The robot backs onto a dock to charge, and two of these touch the dock's sprung plates. That makes 80 a year.

Each contact sits in a 6.6 mm hole in a flat plastic panel, 2.5 mm thick. On the same panel a rocker switch and a charging socket stand about 5 mm proud, and the dock's plates must not reach them. The panel's edge is 21 mm from the hole's centre. Behind the panel there are 30 mm of room for fixing the contact and its cable.

The current is 3 A at 29.4 V, for some seven hours a night. The robot may arrive a few millimetres off line, and the plates rub the contact at every docking. It is indoors, with cleaning cloths and the odd splash.

The contact must carry current, survive rubbing and be cheap to turn, so it is free-cutting brass C360, nickel-plated against tarnish.

The head is a disc 22 mm across and 10 mm thick. It stands 5 mm beyond switch and socket, so the dock's plates meet it first, and its width forgives a robot that parks slightly off line. The front edge has a 0.6 mm chamfer so that a plate doesn't catch.

Behind it an M6 stem, 18 mm long, goes through the panel. Panel, washer and nut take 2.5 + 1.6 + 5.2 = 9.3 mm. A 12 mm stem would leave 2.7 mm at the end, which is too short for the cable. Under this one nut its ring lug would be clamped through the plastic, which creeps, so the joint would loosen and warm up. The lug therefore sits between the first nut and a second one behind it, metal on metal: 9.3 + 1 + 5.2 = 15.5 mm, which leaves 2.5 mm of stem at the end. A relief 4.5 mm across and 2 mm long next to the head lets the thread run out, so that the head sits flat on the panel. Even there 3 A is only 0.2 A/mm², so the stem stays cool all night.

The part in FreeCAD (millimetres):

```python
"""Charging contact."""

import FreeCAD as App
import Part
from FreeCAD import Vector

CONTACT_D, CONTACT_T, CONTACT_STEM = 22, 10, 6  # they stand 5 proud of switch and socket, and meet the dock's sprung plates

CONTACT_LENGTH = 18  # panel, washer, nut, cable lug and second nut take 15.5


def contact_profile():
    """(radius, z) along the contact. Outer corners get a chamfer; a shallow groove, here the thread's relief, stays sharp."""
    relief = CONTACT_STEM - 1.5
    edge = 0.6
    return [
        (0, -CONTACT_LENGTH),
        (CONTACT_STEM / 2 - edge, -CONTACT_LENGTH),
        (CONTACT_STEM / 2, -CONTACT_LENGTH + edge),
        (CONTACT_STEM / 2, -2),
        (relief / 2, -2),
        (relief / 2, 0),
        (CONTACT_D / 2 - edge, 0),
        (CONTACT_D / 2, edge),
        (CONTACT_D / 2, CONTACT_T - edge),
        (CONTACT_D / 2 - edge, CONTACT_T),
        (0, CONTACT_T),
    ]


def half_section(outside):
    """The face that a turned piece is revolved from."""
    points = [Vector(r, 0, z) for r, z in outside]
    return Part.Face(Part.makePolygon(points + [points[0]]))


profile = contact_profile()

piece = half_section(profile).revolve(Vector(0, 0, 0), Vector(0, 0, 1), 360)

result = piece
Part.show(result)
```
